- Carries a truck's upright hydraulic pump set on rubber mounts, above a deck.
- Motor: stands on top, 58 kg, foot 198 mm across, four M10 threads on a 165 mm circle, in line with the truck's axes.
- Pump: 4.2 kg, bolted to the motor's underside and hanging through this part. Its flange reaches 59 mm from the axis.
- Mounts: four, 40 mm diameter, with M8 threads on a 200 mm square about the same axis.
- Deck: 30 mm below this part, with a 140 mm hole on the same axis for the pump.
- Room: a wall 130 mm ahead of the axis and another 135 mm to the side. The set moves a little on its rubber.
- 200 a year; some oil mist.

The pump bolts directly to the motor, so its driving torque closes between the two. What remains for this part is weight: 62.2 kg, which with the plate's own 3.4 kg puts 161 N on each mount. A flat 10 mm plate of S235, laser cut with all its holes, does that without ribs or welds.

It is 240 mm square. That puts 20 mm of plate outside each mount's axis, enough to cover the 40 mm rubber, and keeps 10 mm from the nearer wall for movement. The corners are rounded to 20 mm, concentric with the mounts.

A 128 mm hole in the middle lets the pump through with 5 mm round its flange, so the pump can be taken off downward while the motor stays. Four 11 mm holes take the motor's bolts from below, and four 9 mm holes take the mounts' bolts from above.

CAD program (FreeCAD, mm):

```python
"""Pump plate."""

import math
import FreeCAD as App
import Part
from FreeCAD import Vector

PUMP_MOUNT_PITCH = 200
PUMP_PLATE_T = 10
PUMP_MOTOR_PCD = 165
CLEAR = {3: 3.4, 4: 4.5, 5: 5.5, 6: 6.6, 8: 9, 10: 11, 12: 13.5, 16: 17.5, 20: 22}
BOTH = (-1, 1)  # the signs of x and y at a square's corners


def sin(angle):
    return math.sin(math.radians(angle))


def cos(angle):
    return math.cos(math.radians(angle))


def circle(diameter, count, start=0, centre=(0, 0)):
    return [(centre[0] + diameter / 2 * cos(start + 360 * k / count), centre[1] + diameter / 2 * sin(start + 360 * k / count)) for k in range(count)]


def square(pitch):
    return [(x * pitch / 2, y * pitch / 2) for x in BOTH for y in BOTH]


def block(x0, x1, y0, y1, z0, z1, radius=0):
    box = Part.makeBox(x1 - x0, y1 - y0, z1 - z0, Vector(x0, y0, z0))
    if radius:
        upright = [e for e in box.Edges if e.BoundBox.ZLength > (z1 - z0) / 2]
        box = box.makeFillet(radius, upright)
    return box


def holes(shape, diameter, points, z0=-1, z1=200):
    return shape.cut([Part.makeCylinder(diameter / 2, z1 - z0, Vector(x, y, z0)) for x, y in points])


half = PUMP_MOUNT_PITCH / 2 + 20
plate = block(-half, half, -half, half, 0, PUMP_PLATE_T, 20)
plate = holes(plate, 128, [(0, 0)])
plate = holes(plate, CLEAR[8], square(PUMP_MOUNT_PITCH))
plate = holes(plate, CLEAR[10], circle(PUMP_MOTOR_PCD, 4))

result = plate
Part.show(result)
```
